A brushed motor in a 1:18 truck drives an acetal spur gear, and this is the gear for the motor's shaft. The shaft is plain, round, 2.3 mm in diameter, and ends 12 mm beyond the motor's face, which is the datum.

The spur has 60 teeth, module 0.5, 20 degrees. Its axis is 19 mm from the motor's and its teeth lie 6.8 to 11.8 mm from the datum. The motor's mount and screw heads reach out to 5.0 mm and a cover begins at 14 mm. Jammed, the motor gives 0.045 N m; running free it does 22,000 rpm. Some sand will get in. Yearly need: 30,000.

A centre distance of 19 mm at module 0.5 leaves 2 x 19/0.5 - 60 = 16 teeth. The jammed motor puts 0.045/0.004 = 11 N on them, which is light work for brass, and brass cuts cleanly and runs well on clean acetal. Sand is harder on it: grains bed in the acetal and grind the brass, faster than they would hardened steel. How long the teeth last in sand is still to be tried.

The blank is turned from bar and then hobbed. It is a plain cylinder without a hub, so the hob runs out freely at both ends. At 6 mm wide it can sit from 5.9 to 11.9 mm and cover the spur's whole 5 mm, while staying clear of the screw heads.

The shaft has no flat, so the gear is pressed on: the bore is 2.28 mm, 0.02 tight. About 2.2 mm of brass remains between bore and tooth roots to hold that grip. The tooth gaps are cut 0.06 mm wider than nominal for running clearance.

CAD program (FreeCAD, mm):

```python
"""Pinion. z = 0 is its end toward the motor, 5.9 mm from the motor's face."""

from math import acos, cos, degrees, pi, radians, sin, tan
import FreeCAD as App
import Part
from FreeCAD import Vector

PINION = 16
MODULE = 0.5
BACKLASH = 0.06
PINION_W = 6


def polar(r, angle):
    return Vector(r * cos(radians(angle)), r * sin(radians(angle)), 0)


def tooth_gap(module, teeth, pressure, width, backlash=BACKLASH):
    """The gap between two involute teeth, on +x."""
    r, inv = module * teeth / 2, lambda a: tan(a) - a
    base, root, tip = r * cos(radians(pressure)), r - 1.25 * module, r + 1.05 * module
    half = lambda rho: degrees((pi * module / 2 + backlash) / (2 * r) + inv(acos(min(base / rho, 1))) - inv(radians(pressure)))
    flank = [polar(rho, half(rho)) for rho in (base, (base + tip) / 2, tip)]
    opposite = [Vector(p.x, -p.y, 0) for p in flank]
    corner = polar(root, 0.9 * half(base))
    bottom = Part.makePolygon([opposite[0], Vector(corner.x, -corner.y, 0), corner, flank[0]])
    top = Part.makePolygon([flank[2], Vector(tip + module, 0, 0), opposite[2]])
    outline = Part.Wire(
        bottom.Edges
        + [Part.Arc(*flank).toShape()]
        + top.Edges
        + [Part.Arc(opposite[2], opposite[1], opposite[0]).toShape()]
    )
    return Part.Face(outline).extrude(Vector(0, 0, width))


def spur_teeth(teeth, width):
    gear = Part.makeCylinder(MODULE * (teeth + 2) / 2, width)
    gap = tooth_gap(MODULE, teeth, 20, width)
    for i in range(teeth):
        gear = gear.cut(gap.rotated(Vector(0, 0, 0), Vector(0, 0, 1), i * 360 / teeth))
    return gear


bore = Part.makeCylinder(1.14, PINION_W)  # 0.02 tight on the motor's shaft
result = spur_teeth(PINION, PINION_W).cut(bore)
Part.show(result)
```
